Design the front of a small wooden drawer. It closes an opening 415 mm wide and 147 mm high, flush with the cabinet's face, and slides on the opening's lower edge. Datum: that lower edge and the cabinet's face.

The drawer's sides are 12 mm thick and as high as the front, with their outer faces 414 mm apart. Their ends stop 6 mm behind the cabinet's face and must not be seen. Each has an upright slot in its inner face, 8 mm wide and 6 mm deep, starting 8 mm from its end. The drawer's bottom is 7.6 mm thick, centred 14 mm above datum, and enters the front by 5 mm.

A wooden knob sits in the middle, held by a 4 mm countersunk screw from inside. A child may pull it with 200 N. We need 60 a year, with joints cut with the board flat.

Pulling the knob tries to draw the front off the sides, so the corners should lock without relying on glue. A tongue on each end, 7.8 mm thick and 5.5 mm long, enters the side's slot from within. The 8 mm of side in front of it must shear before the joint opens: 100 N over 8 x 145 mm is less than 0.1 N/mm². Dovetails would lock too, but need a set-up of their own; this joint is routed with the board flat, inner face up.

Beyond the tongue a lip 6 mm thick covers the ends of the sides. It makes the front 414 mm wide, with 0.5 mm free on each side. The height of 145 mm leaves 2 mm above.

Teak 22 mm thick has room for tongue, side and lip behind one another. The bottom's groove is 8 mm wide and 5 mm deep. The knob's screw hole is countersunk inside, at mid-height.

CAD program (FreeCAD, mm):

```python
"""Drawer front. A tongue enters each side, and a lip hides the side's end.

The inner face lies on y = 0, the cabinet's face on y = 22, and the opening's lower edge on z = 0.
"""

import FreeCAD as App
import Part
from FreeCAD import Vector

OVERALL_W, HIGH, LOW = 1321, 1321, 1110
PLINTH_T = 15
WIDTH = OVERALL_W - 2 * PLINTH_T
SIDE, STEP_X = 16, 844
TALL_BAY = WIDTH - STEP_X - 2 * SIDE
TOP_T = 28
LOW_Z, HIGH_Z = LOW - TOP_T, HIGH - TOP_T
GROOVE = 8
FIT = 0.2
TENON_T = GROOVE - FIT
FRONT_T, FRONT_RAIL = 22, 64
CLEAR_4 = 4.5
HEAD_4 = 8
GAP = 2
DRAWER_W = TALL_BAY - 1
DRAWER_H = HIGH_Z - FRONT_RAIL - LOW_Z - GAP
DRAWER_T = 12
LIP = 6
DRAWER_TONGUE = 5.5
FLOOR_Z = 14
FLOOR_GROOVE = 5
DRAWER_IN = DRAWER_W - 2 * DRAWER_T


def floor_groove(length, depth):
    corner = Vector(-length / 2, -depth, FLOOR_Z - GROOVE / 2)
    return Part.makeBox(length, 2 * depth, GROOVE, corner)


tongues_w = DRAWER_IN + 2 * DRAWER_TONGUE

body = Part.makeBox(DRAWER_IN, FRONT_T, DRAWER_H, Vector(-DRAWER_IN / 2, 0, 0))
tongues = Part.makeBox(tongues_w, TENON_T, DRAWER_H, Vector(-tongues_w / 2, 0, 0))
lip = Part.makeBox(DRAWER_W, LIP, DRAWER_H, Vector(-DRAWER_W / 2, FRONT_T - LIP, 0))

screw = Vector(0, 0, DRAWER_H / 2)
hole = Part.makeCylinder(CLEAR_4 / 2, FRONT_T, screw, Vector(0, 1, 0))
countersink = Part.makeCone(HEAD_4 / 2, 0, HEAD_4 / 2, screw, Vector(0, 1, 0))

result = (
    body.multiFuse([tongues, lip])
    .cut(floor_groove(DRAWER_W, FLOOR_GROOVE))
    .cut(hole)
    .cut(countersink)
    .removeSplitter()
)
Part.show(result)
```
